This cushion ends the swing of a robot's turntable when it creeps past its soft limit of 165° to either side.

1. It sits on a flat steel plate round an upright pin, 24.9 mm across, whose axis is 203 mm from the swing axis.
2. The pin has a 31 mm head. Its underside is 24.5 mm above the plate and must keep the cushion down without rattle.
3. A cast lug, 30 mm wide and reaching out to a radius of 220, sweeps past 3 mm above the plate. It must not touch before 165°, and must touch before 170°.
4. Only slow overruns count; the pin takes the fast ones.
5. Oil mist, 5 to 40 °C. Yearly need: 300.

The lug arrives from either side, so the rubber has to lie on both sides of the pin along the lug's path. A block of 54 × 36 × 25 gives (54 − 24.5)/2 = 14.75 mm of rubber there. With a half length of 27, the lug first touches the block's inner corner at about 167°, inside the window. Across the path 5.75 mm of wall is enough, since nothing strikes there.

NBR stands the oil. The block is pressed in a mould, with sides that taper by 1° so that it comes out, and corners of 3 mm radius.

The hole is 24.5 on a 24.9 pin, so it grips. The height of 25 under a head at 24.5 leaves half a millimetre of squeeze, which stops the rattle.

CAD program (CadQuery, mm):

```python
"""Buffer."""

import cadquery as cq

J1_PIN_D = 25  # a stop pin of plain C45
PIN_SQUEEZE = 0.5
BUFFER = (54, 36, 25)

profile = cq.Sketch().rect(*BUFFER[:2]).vertices().fillet(3)

buffer = (
    cq.Workplane("XY")
    .placeSketch(profile)
    .extrude(BUFFER[2], taper=1)
    .faces("<Z")
    .workplane(origin=(0, 0, 0))
    .hole(J1_PIN_D - PIN_SQUEEZE)
)

result = buffer
```
